A palletizing robot's hollow arms have service openings, through which a fitter reaches cable plugs and ties. This part closes one of them.

- The opening is 126 × 70 mm at its mouth, in a flat machined pad of 171 × 113 mm. Both share one centre.
- The pad has four M6 threads, 14 mm deep, at (±74, ±45) mm from that centre.
- Nothing may overhang the pad.
- A technician may lean on it with 300 N.
- It keeps fingers and falling dirt out of the arm, in a dusty hall with occasional splashes.
- It comes off for service with one common tool, and any cover must fit any opening.
- 1,200 a year.

The pad is flat and the opening small, so a flat plate is enough. I cut it by laser from 3.04 mm DC01 sheet, deburr it and paint it; there is no bend and no tool to make.

At 170 × 112 mm it stays just inside the pad and overlaps the mouth by 21 mm or more all round. The corners have a 14 mm radius, so none is sharp to the hand.

The load crosses the short span of 70 mm. Taken as a strip 100 mm wide, 300 N gives 300 × 70 / 4 = 5,250 N mm and 34 MPa, which mild steel bears easily.

Four 6.6 mm holes take the M6 screws with 0.6 mm of play, which covers the scatter of the threads. Their centres lie 11 mm from the edges. The plate is symmetrical, so it cannot be fitted the wrong way round.

CAD program (CadQuery, mm):

```python
"""Arm cover."""

import cadquery as cq

SHEET = 3.04
CLEARANCE = {3: 3.4, 4: 4.5, 5: 5.5, 6: 6.6, 8: 9, 10: 11, 12: 13.5, 16: 17.5, 20: 22, 24: 25}
HATCH = (170, 112)
HATCH_SCREWS = (148, 90)

result = (
    cq.Workplane("XY")
    .box(*HATCH, SHEET, centered=(True, True, False))
    .edges("|Z")
    .fillet(14)
    .cut(
        cq.Workplane("XY")
        .rarray(*HATCH_SCREWS, 2, 2)
        .circle(CLEARANCE[6] / 2)
        .extrude(SHEET)
    )
)
```
